Wanted: the shaft that extends a servo's output gear downward, guides its lower end and turns the angle sensor. Heights are from the top face of a fixed bronze bush, 1.5 bore and 2 long, which also takes 17 N of downward push.

- Sensor rotor: D hole, 1.48 and 1.19 across its flat, from -5.9 to -3.7. The sensor's housing ends at -6.1. It must feel no thrust.
- A loose gear, bore 1.51, turns on the shaft from 2.0 to 5.0 and is dropped on from above.
- Output gear: round 1.5 socket from 5.1 to 7.5, then a D, 1.25 and 1.05 across its flat, to a floor at 8.9. It is pressed on last, while a tool holds the shaft from below. Both flats face the same way.
- Another wheel passes 0.91 mm from the axis, from 0.8 upward.

The bush sees up to 34 N sideways, which bends the shaft by 215 N mm at the output gear. Quantity: 100,000 a year.

A passing wheel leaves 0.91 mm of radius and the bush has a 1.5 mm bore, so the shaft is 1.49 mm. At 215 N mm that makes about 660 MPa. Hardened 420 stainless steel has roughly twice as much, and the hard surface suits the bush.

I keep the shaft fully round from the bush into the output gear, where it bends most. The flats sit only at the two ends: 4 mm long below for the sensor, 1.5 mm above for the gear. The upper end is knurled to bite into the output gear's D, and reduced to 1.3 mm, so that the loose gear's bore passes over the knurl.

A collar, 2.8 x 0.5 mm, stands on the bush and takes the push before it can reach the sensor. It ends below the passing wheel.

The tail stands 1 mm out of the sensor, for the pressing tool. Cold heading upsets the collar and forms the flats and pointed ends with hardly any waste; grinding after hardening gives the running diameter.

The model, in build123d:

```python
"""Feedback shaft. Plain and round from the collar into the output gear, where it bends most; the two flats face the same way.

z = 0 is the shaft's lower end, 7.1 mm below the bush's top face."""

from build123d import *

deck_t = 1.1
recess_h = 1.1
first_wheel_t = 1.0
second_wheel_t = 1.0
third_wheel_t = 1.7
gear_gap = 0.2
shaft_d = 1.49
shaft_across = 1.2
shaft_point = 0.3
shaft_point_r = 0.15
shaft_collar_d, shaft_collar_h, pot_flat_l, shaft_tail = 2.8, 0.5, 4, 1
key_d, key_across, key_l = 1.3, 1.1, 1.5  # its knurled upper end, with a flat
bush_l = 2
bush_ledge = 0.9
output_float = 0.1
motor_l = 12
pot_h = 3.2
board_t = 0.8
seat_roof = 0.9
pip_h = 0.1
z_board_seat = recess_h + seat_roof
z_board = z_board_seat + pip_h
z_motor = z_board + board_t
z_under_deck = z_motor + motor_l
z_deck = z_under_deck + deck_t
z_first = z_deck + gear_gap
z_second = z_first + first_wheel_t + gear_gap
z_third = z_second + second_wheel_t + gear_gap
z_output = z_third + third_wheel_t + gear_gap
z_collar = z_deck - output_float - shaft_collar_h
z_bush = z_collar - bush_l
z_pot = z_bush - bush_ledge - pot_h
z_shaft = z_pot - shaft_tail
socket_l = 3.8
shaft_l = z_output + socket_l - z_shaft
ON_BASE = (Align.CENTER, Align.CENTER, Align.MIN)

z_key = shaft_l - key_l
with BuildPart() as shaft:
    Cylinder(shaft_d / 2, z_key, align=ON_BASE)
    with Locations((0, 0, z_key)):
        Cylinder(key_d / 2, key_l, align=ON_BASE)
    for end in (0, -1):
        chamfer(shaft.edges().filter_by(GeomType.CIRCLE).sort_by(Axis.Z)[end], shaft_point, shaft_point_r,
                reference=shaft.faces().filter_by(GeomType.CYLINDER).sort_by(Axis.Z)[end])
    with Locations((0, 0, z_collar - z_shaft)):
        Cylinder(shaft_collar_d / 2, shaft_collar_h, align=ON_BASE)
    for d, across, z, length in ((shaft_d, shaft_across, 0, pot_flat_l), (key_d, key_across, z_key, key_l)):
        with Locations((across, 0, z)):
            Box(d, d, length, align=ON_BASE, mode=Mode.SUBTRACT)

result = shaft.part
```
